This housing encloses a wheel's spur gears in fluid grease and carries the wheel gearbox. Datum: wheel axis, and the flat support plate the case is bolted to.

- Gears with tip diameters 213, 174 and 60 mm, at 0, 187.5 and 298.5 mm along one line; they lie 3 to 23 mm from the plate. The first has a 58 mm hub out to 45 mm.
- The middle gear's pin has a 20 mm end to be held in the case.
- Gearbox: 110 mm pilot, 7.5 long; ten M12 threads on a 150 mm circle.
- Support plate: M12 threads on a 256 mm circle at 60° to 300° in 40° steps, and at (265, ±82) and (378, 0); 10 mm dowels at (138, ±102).
- The tyre turns 60 mm from the plate. The floor is 220 mm below the axis; keep 60 clear.
- Wheel load 82 kN, 160 mm from the plate.
- Eighty a year.

Since the wheel hangs on this case, it is a structural flange first and a cover second. I mill it from S355 plate, which needs no pattern and has no porosity to leak grease.

It is 54 mm thick, so the tyre clears it by 6. Half of that is gear room, 27 mm deep; the other half is solid floor under the gearbox.

The gearbox flange sees 82 x 0.106 = 8.7 kNm, which puts 23 kN on the worst of its ten M12 screws. Their heads are sunk into the floor from inside, with 14 mm of steel beneath. At the support plate the worst screw takes about 20 kN; those heads are sunk into the outer face, clear of the tyre.

The outline has a 144 mm radius at the wheel, 76 mm above the floor. That leaves a 33 mm rim for screws and sealant round the large gear.

Pilot, pin hole and dowels fix the gear centres. A plug hole at the small gear takes the grease.

The part in FreeCAD (millimetres):

```python
"""Gear case. Bedded on the support plate in flange sealant, and filled with fluid grease through its plug.

z = 0 is the support plate's face, and y points down to the floor.
"""

import math
import FreeCAD as App
import Part
from FreeCAD import Vector

MODULE = 3
PINION_TEETH = 18
IDLER_TEETH = 56
GEAR_TEETH = 69
IDLER_X = MODULE * (GEAR_TEETH + IDLER_TEETH) / 2
MOTOR_X = IDLER_X + MODULE * (IDLER_TEETH + PINION_TEETH) / 2
CASE_T = 54
CASE_ROOM = 27
CASE_R = 144
MOTOR_D = 200
CASE_BOLTS = [(128 * math.cos(math.radians(a)), 128 * math.sin(math.radians(a))) for a in range(60, 301, 40)] + [(265, -82), (265, 82), (378, 0)]
CASE_DOWELS, CASE_PIN_D = [(138, -102), (138, 102)], 20
INPUT_WAY = 64
FILL_AT = (MOTOR_X, 22)
SPINDLE_PILOT = (110, 8)
SPINDLE_PCD = 150
GEARBOX_BOLTS = 10
GREASE_D = 10  # M10 x 1
CBORE = {8: (15, 8.5), 12: (20, 13)}  # counterbores for socket screws
CLEAR = {3: 3.4, 4: 4.5, 5: 5.5, 6: 6.6, 8: 9, 10: 11, 12: 13.5, 16: 17.5}


def polar(diameter, count, start=0):
    return [(diameter / 2 * math.cos(a), diameter / 2 * math.sin(a)) for a in (math.radians(start + k * 360 / count) for k in range(count))]


def tapped(diameter, depth, points, z):
    """Cylinders for plain holes, down from z."""
    return [Part.makeCylinder(diameter / 2, depth, Vector(x, y, z - depth)) for x, y in points]


def holes(diameter, points):
    """Cylinders for round holes through the case."""
    return tapped(diameter, CASE_T, points, CASE_T)


def belt(r0, x1, r1):
    """The outline of a belt laid round two circles, r0 at the origin and r1 at x1."""
    out = math.acos((r0 - r1) / x1)
    normal = Vector(math.cos(out), math.sin(out), 0)
    below = Vector(normal.x, -normal.y, 0)
    a, b = below * r0, Vector(x1, 0, 0) + below * r1
    c, d = Vector(x1, 0, 0) + normal * r1, normal * r0
    return Part.Face(Part.Wire([
        Part.LineSegment(a, b).toShape(),
        Part.Arc(b, Vector(x1 + r1, 0, 0), c).toShape(),
        Part.LineSegment(c, d).toShape(),
        Part.Arc(d, Vector(-r0, 0, 0), a).toShape(),
    ]))


def rooms(rounds, fillet):
    """The outline of overlapping circles (x, r) along the x axis, with the corners between them filleted."""
    lower = []
    for (x0, r0), (x1, r1) in zip(rounds, rounds[1:]):
        gap = x1 - x0
        along = ((r0 + fillet) ** 2 - (r1 + fillet) ** 2 + gap ** 2) / (2 * gap)
        centre = Vector(x0 + along, -math.sqrt((r0 + fillet) ** 2 - along ** 2), 0)
        lower += [
            centre + (Vector(x0, 0, 0) - centre).normalize() * fillet,
            centre + Vector(0, fillet, 0),
            centre + (Vector(x1, 0, 0) - centre).normalize() * fillet,
            Vector(x1, -r1, 0),
        ]
    lower = lower[:-1]
    upper = [Vector(p.x, -p.y, 0) for p in reversed(lower)]
    (first_x, first_r), (last_x, last_r) = rounds[0], rounds[-1]
    points = lower + [Vector(last_x + last_r, 0, 0)] + upper + [Vector(first_x - first_r, 0, 0)]
    points.append(points[0])
    arcs = [Part.Arc(*points[i:i + 3]).toShape() for i in range(0, len(points) - 1, 2)]
    return Part.Face(Part.Wire(arcs))


GEAR_ROOMS = [(x, MODULE * (teeth / 2 + 1) + gap) for x, teeth, gap in ((0, GEAR_TEETH, 4), (IDLER_X, IDLER_TEETH, 4), (MOTOR_X, PINION_TEETH, 10))]

part = belt(CASE_R, MOTOR_X, MOTOR_D / 2).extrude(Vector(0, 0, CASE_T))
part = part.cut(
    holes(INPUT_WAY, [(0, 0)])
    + holes(CASE_PIN_D, [(IDLER_X, 0)])
    + holes(GREASE_D, [FILL_AT])
    + holes(CLEAR[12], CASE_BOLTS + polar(SPINDLE_PCD, GEARBOX_BOLTS))
)

room = rooms(GEAR_ROOMS, 10).extrude(Vector(0, 0, CASE_ROOM))
part = part.cut(room)

part = part.cut(
    tapped(*CBORE[12], polar(SPINDLE_PCD, GEARBOX_BOLTS), CASE_ROOM + CBORE[12][1])
    + tapped(*CBORE[12], CASE_BOLTS, CASE_T)
    + tapped(10, 16, CASE_DOWELS, 16)
    + tapped(*SPINDLE_PILOT, [(0, 0)], CASE_T)
)

result = part.removeSplitter()
Part.show(result)
```
